A hydraulic cylinder tilts a fork frame by pushing its lower bar forward. A pair of these lugs joins the cylinder's rod to the bar; we need 600 a year.

Origin at the 22 mm pin, x forward, z up. The bar's top is at z −28 and it runs from x −17.5 to 17.5. A stiffening rib is welded behind it, with its top at z −53 and reaching back to x −67. The rod's eye is 26 wide with a 22 mm radius, and the lugs stand 27 apart. Behind the eye the rod swells to 32 mm diameter by x −28, wider than that gap, and the frame tilts from 2° down to 4° up. The cylinder's barrel, 76 mm in diameter, follows behind: with the frame fully down its front end is 38 mm from the pin, and the lugs must pass under it.

At relief pressure the cylinder pushes with 37.4 kN, shared by the two.

The push acts 28 mm above the bar and tries to peel the lug off it. Standing on the bar's top alone, a 12 x 35 mm foot would see 18.7 kN × 28 mm / 2,450 mm³ = 214 MPa, right in the weld. So the lug hooks over the bar's rear edge, runs down its back and reaches 42 mm back along the rib. The section at the bar's top grows to 46 mm and the stress falls to about 123 MPa. A square corner at x −17.5, z −53 would stand on the fillet weld between rib and bar, and the lug wouldn't seat. That corner is therefore clipped 10 mm at 45°, which leaves 15 mm to weld down the bar's back and 32 mm along the rib.

I cut it by laser from 12 mm S355. Pin pressure is 18,700 / (22 × 12) = 71 MPa. The hole is drilled and reamed through both lugs after welding, so that the pin runs straight.

The nose is rounded about the pin. The rear edge leans back only as it goes down, which keeps it ahead of the rod's thick part while the frame tilts.

The model, in build123d:

```python
"""Frame lug. About the rod's pin. It hooks behind the lower bar, and is welded along the bar's top and back and along the rib."""

import math
from build123d import *

UP = (0, 0, 1)
LEFT = (0, 1, 0)
FORE = (1, 0, 0)
HANGING = (Align.CENTER, Align.CENTER, Align.MAX)
WALL = 12
THICK = 20
RISE = 580
FORK_Z = 70 + 2 * RISE
FORK_T = 40
BAR_T = 35
BAR_Z = FORK_Z - FORK_T + 76
LOWER_BAR_H = 80
BAR_RIB_Z = BAR_Z + 35
PIN_D = 22
LUG_H = 28
LUG_R = 22
LUG_TAIL = 42
LUG_CLIP = 10  # clears the fillet weld between rib and bar
TILT_RAM_Z = BAR_Z + LOWER_BAR_H + LUG_H


def flank(y):
    """Sketch plane (x, z) at y; it looks to the right."""
    return Plane.XZ.offset(-y)


def trace(corners, closed=True):
    """Lines and tangent arcs through the corners."""
    points, stops = [Vector(*c[:2]) for c in corners], []
    for k, (c, p) in enumerate(zip(corners, points)):
        if len(c) < 3 or not c[2]:
            stops.append((p,))
            continue
        a, b = (points[k - 1] - p).normalized(), (points[(k + 1) % len(points)] - p).normalized()
        half = math.acos(a.dot(b)) / 2
        leg = c[2] / math.tan(half)
        stops.append((p + a * leg, p + (a + b).normalized() * (c[2] / math.sin(half) - c[2]), p + b * leg))
    edges = []
    for here, there in zip(stops, stops[1:] + stops[:closed]):
        if len(here) == 3:
            edges.append(Edge.make_three_point_arc(*here))
        if (there[0] - here[-1]).length > 1e-6:
            edges.append(Edge.make_line(here[-1], there[0]))
    return Wire(edges)


def outline(corners, plane=Plane.XY, less=()):
    """Sketch of an outline, less other outlines."""
    with BuildSketch(plane) as sketch:
        add(Face(trace(corners)))
        for opening in less:
            add(Face(trace(opening)), mode=Mode.SUBTRACT)
    return sketch.sketch


def seat(point, way, lift=0):
    return Plane(Vector(point) + Vector(way) * lift, x_dir=UP if way[0] else FORE, z_dir=way).location


def drill(places, d, depth):
    with Locations(*places):
        Cylinder(d / 2, depth, align=HANGING, mode=Mode.SUBTRACT)


half, rib = BAR_T / 2, BAR_RIB_Z + THICK - TILT_RAM_Z
corners = [(half, -LUG_H), (LUG_R, 0), (LUG_R, LUG_R, LUG_R), (4 - LUG_R, LUG_R, LUG_R - 2), (-31, rib + 14, 8), (-half - LUG_TAIL, rib + 12), (-half - LUG_TAIL, rib),
           (-half - LUG_CLIP, rib), (-half, rib + LUG_CLIP), (-half, -LUG_H)]
with BuildPart() as plate:
    extrude(outline(corners, flank(WALL / 2)), WALL)
    drill([seat((0, WALL / 2, 0), LEFT)], PIN_D, WALL)

result = plate.part
```
